A dryer door, about 3 kg with its window, hangs between two blocks that are screwed to a steel plate. Its weight stands on the tip of a pin below, which reaches 20 mm into the door and ends 249 mm under the door's edge at your pin. Your pin is the upper one: it guides the door's top and must stop the door from being lifted off.

Measure along the hinge axis from the upper block's lower face. The block is polypropylene and offers 23 mm of depth above that face; the pin must hold in it and be removable with a hand tool from below, with the door off. The door's edge begins 3 mm below the face. It has a plain socket there, 8 mm across and 20 mm deep, also in polypropylene.

The door's centre of mass is 148 mm from the axis and the two pins bear 249 mm apart, so the side load is 3 × 9.81 × 148 / 249 = 17 N. The door swings by hand through 153°. Water and alcohol get on it. Gas of up to 80 °C dries the wafers behind its window, while the room is at 20 °C. Quantity: 300 a year.

Thread, collar and journal share one axis, so the pin is turned, from 304 since it gets wet.

The upper end is M8 and 19 mm long, which leaves 4 mm free in the block. About 16 mm of it is thread, twice the diameter, because the block is soft. A 6.2 mm neck below the thread lets the collar seat flat on the block.

The collar is 12 mm across, too wide for the door's socket, and 1.5 mm thick. It fills the 3 mm gap but for 1.5 mm: the door turns freely, cold or warm, yet can't be lifted off the 20 mm of pin below.

The warm door needs that gap. Polypropylene grows by about 0.15 mm per metre and kelvin, the steel plate by 0.016. Over 249 mm the difference is 0.033 mm/K. At 50 °C, midway between gas and room, the door has outgrown the plate by 1.0 mm, and 0.5 mm is left. A collar 2.6 mm thick would leave only 0.4 mm in the cold; 12 K would close that, and the door would bind.

The journal is 7.92 mm, a running fit in the 8 mm socket. It ends 3 mm short of the socket's floor, so it never presses the door down on the lower pin. A screwdriver slot, 1.2 mm wide and 2 mm deep, is cut in its tip.

The neck is the weakest place: 17 × 14 = 238 N mm over 23.4 mm³ makes 10 MPa.

CAD program (CadQuery, mm):

```python
"""Upper hinge pin. Its collar seats on the block and keeps the door from lifting.
Drawn upside down: z = 0 on the block's lower face, and z points down into the door."""

import cadquery as cq

BLOCK_GAP, COLLAR_GAP = 3, 1.5  # the second is left under the collar, for the warm door outgrows the steel plate
PIN_D, PIN_THREAD, PIN_SOCKET = 8, 19, 20
PIN_RELIEF = (6.2, 2.5)
PIN_SLOT = (1.2, 2)


def half_section(*corners):
    """The section (r, z) of a turned piece."""
    return cq.Workplane("XZ").polyline(corners).close()


def driver_slot(top):
    return cq.Workplane("XY", origin=(0, 0, top)).rect(PIN_SLOT[0], 2 * PIN_D).extrude(-PIN_SLOT[1])


r, collar, top, neck, relief = PIN_D / 2 - 0.04, BLOCK_GAP - COLLAR_GAP, BLOCK_GAP + PIN_SOCKET - 3, PIN_RELIEF[0] / 2, PIN_RELIEF[1]
pin = (
    half_section((0, -PIN_THREAD), (3.2, -PIN_THREAD), (PIN_D / 2, 0.8 - PIN_THREAD), (PIN_D / 2, -relief), (neck, -relief), (neck, 0), (6, 0), (6, collar),
                 (r, collar), (r, top - 1), (r - 0.6, top), (0, top))
    .revolve(360, (0, 0), (0, 1))
    .cut(driver_slot(top))
)

result = pin
```
